A robot's encoder battery sits behind a window in the connector plate at the back of its base. Please design the lid that closes the window and brings the battery out with it.

Datum is the window's centre. The window is 82 mm wide and 38 mm high, in 4 mm steel plate, with M4 threads at ±49 mm across and ±17 mm up. The battery pack is 74 x 32 mm, weighs 48 g and has two M3 threads, 7 mm deep, at ±33 mm on the centre line. It hangs on the lid's inner side.

Sockets and screw heads nearby leave 120 x 54 mm on the plate. Dust and wet wiping reach the outside. The pack is changed every few years by a fitter with one hex key set. 1,500 a year.

The load is only 48 g, so the lid is a flat piece of 2 mm S235, laser-cut. It measures 112 x 48 mm with 4 mm corners. That covers the window by 15 mm at each end and 5 mm above and below, which gives a face for sealing compound, and it stays within the free area.

Four 4.5 mm holes match the M4 threads. Two 3.4 mm holes on the centre line hold the pack from outside, so lid and pack come away together and the fitter never reaches into the base. With 2 mm of lid, an M3 x 8 screw enters the pack by 6 of its 7 mm and can't bottom. An M4 x 6 ends flush with the back of the 4 mm plate.

The edges are tumbled, since the part is handled, and zinc plating keeps wet cloths from rusting it.

The part in build123d (millimetres):

```python
"""Battery lid, drawn in the connector plate's coordinates: the window's centre lies at x = -75, y = 43, with y up."""

import math
from collections import namedtuple
from build123d import *

Pad = namedtuple("Pad", "way top floor u0 u1 v0 v1")
Bore = namedtuple("Bore", "way top floor d at cored lead", defaults=((0, 0), 0, 0))
Slot = namedtuple("Slot", "way top floor d start end")  # one end mill wide, from an open end
Pocket = namedtuple("Pocket", "way top floor u0 u1 v0 v1 r")
Sheet = namedtuple("Sheet", "t outline holes windows fold", defaults=((), (), 0))  # a disc's outline is its diameter; a fold runs along x at y = 0, the outside corner
PITCH = {3: 0.5, 4: 0.7, 5: 0.8, 6: 1, 8: 1.25, 10: 1.5, 12: 1.75, 14: 1, 16: 2, 20: 1}
CLEAR = {3: 3.4, 4: 4.5, 5: 5.5, 6: 6.6, 8: 9, 10: 11, 16: 18}


def pitch_of(holes):
    return holes.pitch or PITCH[holes.d]


def polar(r, angle, centre=(0, 0)):
    return centre[0] + r * math.cos(math.radians(angle)), centre[1] + r * math.sin(math.radians(angle))


def oblong(u0, u1, v0, v1, r=0):
    return [(u0, v0, r), (u1, v0, r), (u1, v1, r), (u0, v1, r)]


def four(u0, u1, v0, v1):
    return [corner[:2] for corner in oblong(u0, u1, v0, v1)]


BATTERY_AT, BATTERY_LID_SCREWS = (-75, 43), four(-124, -26, 26, 60)
BATTERY_SCREWS = [(BATTERY_AT[0] + u, BATTERY_AT[1]) for u in (-33, 33)]
BATTERY_LID = Sheet(2, oblong(-131, -19, 19, 67, 4), [(BATTERY_LID_SCREWS, CLEAR[4]), (BATTERY_SCREWS, CLEAR[3])])
CUT = Mode.SUBTRACT


def spot(axis, level, at=(0, 0)):
    u, v = at[:2]
    return Vector({"X": (level, u, v), "Y": (u, level, v), "Z": (u, v, level)}[axis[-1]])


def across(axis, level=0):
    return {"X": Plane.YZ.offset(level), "Y": Plane.XZ.offset(-level), "Z": Plane.XY.offset(level)}[axis[-1]]


def rounded(corners):
    """For each corner of an outline: where its arc starts, the arc's middle, where it ends, and its radius (negative if clockwise)."""
    arcs = []
    for before, here, after in zip(corners[-1:] + corners[:-1], corners, corners[1:] + corners[:1]):
        p, r = Vector(*here[:2]), here[2] if len(here) > 2 else 0
        a, b = (Vector(*before[:2]) - p).normalized(), (Vector(*after[:2]) - p).normalized()
        if not r:
            arcs.append((p, p, p, 0))
            continue
        half = math.acos(a.dot(b)) / 2
        arcs.append((p + a * (r / math.tan(half)), p + (a + b).normalized() * (r / math.sin(half) - r), p + b * (r / math.tan(half)), math.copysign(r, b.cross(a).Z)))
    return arcs


def outline(corners):
    arcs, edges = rounded(list(corners)), []
    for (start, middle, end, r), following in zip(arcs, arcs[1:] + arcs[:1]):
        if r:
            edges.append(Edge.make_three_point_arc(start, middle, end))
        edges.append(Edge.make_line(end, following[0]))
    face = Face(Wire(edges))
    return face if face.normal_at().Z > 0 else -face


def disc(d, at=(0, 0)):
    return Pos(*at[:2]) * Face(Wire.make_circle(d / 2))


def revolved(axis, profile):
    way, side = spot(axis, 1), spot(axis, 0, polar(1, 187))
    return Solid.revolve(Plane((0, 0, 0), side, side.cross(way)) * outline(profile), 360, Axis((0, 0, 0), way))


def drill_of(holes):
    """The drill that starts these holes, and how deep its full diameter goes."""
    if holes.kind.startswith("tap"):
        return round(holes.d - pitch_of(holes) + 0.01, 1), holes.depth + (2 * pitch_of(holes) if holes.kind == "tap" else 0)
    return (holes.d - 0.2, holes.depth + 1) if holes.kind == "ream" else (holes.d, holes.depth)


def machined(work):
    tools = []
    for cut in work.values() if isinstance(work, dict) else work:
        into = -float(cut.way[0] + "1")
        if isinstance(cut, (Pad, Pocket)):
            tools.append(Solid.extrude(across(cut.way, cut.floor) * outline(oblong(*cut[3:])), spot(cut.way, cut.top - into - cut.floor)))
            continue
        if isinstance(cut, Slot):
            with BuildSketch(across(cut.way, cut.floor)) as slot:
                SlotCenterPoint((Vector(cut.start) + Vector(cut.end)) / 2, cut.end, cut.d)
            tools.append(Solid.extrude(slot.sketch.face(), spot(cut.way, cut.top - into - cut.floor)))
            continue
        r = cut.d / 2
        if isinstance(cut, Bore):
            depth, spots = abs(cut.floor - cut.top), [cut.at]
            section = [(r + cut.lead, 0), (r, cut.lead)][not cut.lead:] + [(r, depth), (0, depth)]
        else:
            (drill, depth), spots = drill_of(cut), cut.spots
            point = 0 if cut.kind == "sink" else drill / 2 * math.tan(math.radians(20))
            step = [(drill / 2, cut.depth)] * (drill < cut.d) + [(drill / 2, depth)] * (depth > cut.depth)
            section = [(r, -1), (r, cut.depth), *step, (0, depth + point)]
        tool = revolved(cut.way, [(radius, cut.top + into * deep) for radius, deep in [(0, section[0][1])] + section])
        tools += [tool.moved(Location(spot(cut.way, 0, at))) for at in spots]
    add(tools, mode=CUT)


def fold_of(sizes):
    """Inside radius, set-back from the outside corner, and bend allowance."""
    r, angle = sizes.t * (1.5 if sizes.t > 5 else 1), math.radians(abs(sizes.fold))
    return r, (r + sizes.t) * math.tan(angle / 2), angle * (r + (0.43 if r > sizes.t else 0.38) * sizes.t)


def sheet(sizes):
    """A blank with its outer face on z = 0; what lies beyond y = 0 is folded up, or with a negative angle all lies and folds downward."""
    with BuildSketch() as blank:
        add(outline(sizes.outline) if isinstance(sizes.outline, list) else disc(sizes.outline))
        for spots, d in sizes.holes:
            with Locations(*spots):
                Circle(d / 2, mode=CUT)
        for window in sizes.windows:
            add(outline(window), mode=CUT)
    if not sizes.fold:
        extrude(blank.sketch, sizes.t)
        return
    r, back, _ = fold_of(sizes)
    up = math.copysign(1, sizes.fold)
    flat = extrude(blank.sketch, up * sizes.t, mode=Mode.PRIVATE)
    web, flange = flat.split(across("Y", -back), Keep.TOP), flat.split(across("Y", back), Keep.BOTTOM)
    add(web)
    revolve(web.faces().sort_by(Axis.Y)[-1], Axis((0, -back, up * (r + sizes.t)), (up, 0, 0)), abs(sizes.fold))
    add(flange.rotate(Axis.X, sizes.fold))


sizes = BATTERY_LID
work = ()

with BuildPart() as part:
    sheet(sizes)
    if work:
        machined(work)

result = part.part
```
